Six legs carry a fixture table for welding. Each stands on a braked castor and is bolted to the frame by a top plate.

- Upper neighbour: a steel plate 120 mm square, its underside 812 mm above the floor.
- Lower neighbour: a steel disc of 68 mm diameter, its top 145 mm above the floor. The castor's M20 stem comes through it and projects 10 mm.
- Both neighbours are welded to the leg all round.
- Downward load: up to 4.2 kN on one leg.
- Sideways load: 500 N at the floor, when a wheel catches on a sill.
- Dusty workshop.
- 60 a year.

Plate and disc leave 667 mm between them, so that is the length. The sideways knock sets the section: 500 N x 812 mm is 406 N m at the top.

A round tube is equally stiff whichever way the castor happens to catch. At 73 mm outside with 5 mm walls its section modulus is 17,000 mm³, which gives 24 MPa. The 4.2 kN from above adds under 4 MPa.

The bore is 63 mm. The 68 mm disc therefore covers the opening, sits on half the wall and leaves a 2.5 mm step all round for the weld. The stem has ample room inside.

One 12 mm hole, 65 mm below the top, vents the tube.

S235 tube is sawn square and drilled once.

The part in build123d (millimetres):

```python
"""Table leg. Its lower end is at z = 0, which is 145 mm above the floor."""

from functools import cache
from build123d import *

RIGHT = Vector(1, 0, 0)
BACK = Vector(0, 1, 0)
HERE, CUT = Location(), Mode.SUBTRACT


def aim(point, way, x_dir=None):
    """The place whose z axis points that way."""
    return Location(Plane(point, x_dir=x_dir or (BACK if abs(way.X) > 0.9 else RIGHT), z_dir=way))


TABLE_H = 960
SLAT_T = 16
BEARER_H = 100
LEG_D = 73
LEG_WALL = 5
LEG_PLATE_T = 16
LEG_PLUG_T = 20
CASTOR_H = 125
BEARER_Z = TABLE_H - SLAT_T - BEARER_H / 2
LEG_TOP = BEARER_Z - BEARER_H / 2 - LEG_PLATE_T
LEG_L = LEG_TOP - LEG_PLATE_T - LEG_PLUG_T - CASTOR_H
LEG_VENT = 12
LEG_VENT_DROP = 65


def rod(d, zs, places=(HERE,), mode=Mode.ADD):
    """Cylinders along the z axis of each place."""
    with Locations(*[(p if isinstance(p, Location) else Pos(p)) * Pos(0, 0, zs[0]) for p in places]):
        Cylinder(d / 2, zs[1] - zs[0], align=(Align.CENTER, Align.CENTER, Align.MIN), mode=mode)


def drill(d, zs, places=(HERE,)):
    rod(d, zs, places, CUT)


@cache
def make_table_leg():
    with BuildPart() as leg:
        rod(LEG_D, (0, LEG_L))
        drill(LEG_D - 2 * LEG_WALL, (0, LEG_L))
        drill(LEG_VENT, (0, LEG_D), [aim((0, 0, LEG_L - LEG_VENT_DROP), RIGHT)])
    return leg.part


result = make_table_leg()
```
